A snow plow robot steers by bending at its waist, and this arm takes the steering actuator's rod to the waist's upright web plate. The datum is the rod's 10 mm pin, which stands vertical. The web's front face lies 16 mm behind it; the web's outer edge is 55 mm inboard of the pin, and a cable conduit needs everything beyond 150 mm inboard. The rod comes from the front and ends in a 25 mm fork with an 8.4 mm slot whose floor is 21 mm from the pin. It swings up to 15° toward the web's middle and 21° away from it. The actuator pushes with 1,500 N and its brake holds 4,500 N. It lives in salt slush, and 50 are made a year.

The pin hangs 55 mm outside the plate that carries it, so this is a short cantilever loaded in its own plane. A flat laser-cut plate suits that. I use 8 mm S235, which enters the 8.4 mm fork and welds to the web.

The back edge runs straight from 45 to 145 mm inboard of the pin, so 90 mm of it lies on the web for the weld. The arm deepens toward the web's edge, where it is 37 mm deep. At the brake's limit, 4,500 N × 55 mm = 248 N m gives about 135 MPa there, against a yield of 235.

Round the pin the eye has a 13 mm radius, and the front edge keeps that depth for the first 22 mm, so that the fork's floor clears it when the rod swings inboard. The pin's hole is drilled to 10.2 mm, and the arm is coated with the waist frame.

CAD program (CadQuery, mm):

```python
"""Steering arm. Its origin is the actuator's pin."""

import cadquery as cq

HEAVY = 8
WEB_Y = 151
STEER_EYE = (-175, 135)
STEER_ACTUATOR = dict(closed=337, nose=57, pin=10, eye=25, tab=HEAVY, rod=25, tube=38, motor=54, can=105, gear=45, fork=21, upright=False)

back, r = WEB_Y - STEER_EYE[1], 13
arm = (
    cq.Workplane("XY")
    .moveTo(0, r)
    .lineTo(45, back)
    .lineTo(-STEER_EYE[0] - 30, back)
    .lineTo(-STEER_EYE[0] - 30, back - 25)
    .lineTo(75, -26)
    .lineTo(22, -r)
    .lineTo(0, -r)
    .threePointArc((-r, 0), (0, r))
    .close()
    .moveTo(0, 0)
    .circle(STEER_ACTUATOR["pin"] / 2 + 0.1)
    .extrude(HEAVY / 2, both=True)
)

result = arm
```
